- A quartz crystal in a metal can lies flat on a circuit board, held at one end by its two leads. This part holds the can down near its free end, so that handling the card doesn't work the leads.
- Datum: the board's top face and the can's centreline.
- The can is 18.4 mm wide and 8 mm thick, with fully rounded sides of 4 mm radius. Its underside lies 0.4 mm above the board. It weighs 5 g.
- The board is 1.6 mm thick and is wave soldered from below. Holes can go anywhere, plated or not, 0.2 mm larger than what enters them.
- A technician must be able to change the crystal with hand tools and a soldering iron.
- Dry indoor air, 15 to 40 °C; 300 a year.

Holding down 5 g takes very little, so one bent wire does it, soldered at both ends like any other lead. Copper bends by hand and takes solder well; the tin coating keeps it solderable in storage.

The wire is 0.6 mm thick and forms a U over the can. Its legs stand 19 mm apart between centres, which puts their inner sides on the can's 18.4 mm width. The crown's centreline is 8.7 mm above the board, so its underside touches the can's top at 8.4 mm.

Both corners are bent to 4.3 mm on the centreline. That is 4 mm inside, the radius of the can's sides, so the wire follows the can instead of bridging its corners. It is also a gentle bend for 0.6 mm wire.

The legs pass through 0.8 mm holes and end 1.1 mm below the board, long enough for a solder fillet.

The part in build123d (millimetres):

```python
"""Strap."""

from build123d import *

THICK = 1.6
LEAD_LENGTH = THICK + 1.1
CAN_WIDTH = 18.4
CAN_THICK = 8
CAN_RIM = 0.4
STRAP_D = 0.6
STRAP_R = (CAN_THICK + STRAP_D) / 2
STRAP_Y = (CAN_WIDTH + STRAP_D) / 2
CAN_Z = CAN_THICK / 2 + CAN_RIM


def wire(points, d, bend_r):
    """A round wire through the points, bent at each corner."""
    with BuildPart() as bent:
        with BuildLine():
            path = FilletPolyline(*points, radius=bend_r)
        with BuildSketch(Plane(path @ 0, z_dir=path % 0)):
            Circle(d / 2)
        sweep()
    return bent.part


crown = CAN_Z + STRAP_R

result = wire([(0, -STRAP_Y, -LEAD_LENGTH), (0, -STRAP_Y, crown), (0, STRAP_Y, crown), (0, STRAP_Y, -LEAD_LENGTH)],
            STRAP_D, STRAP_R)
```
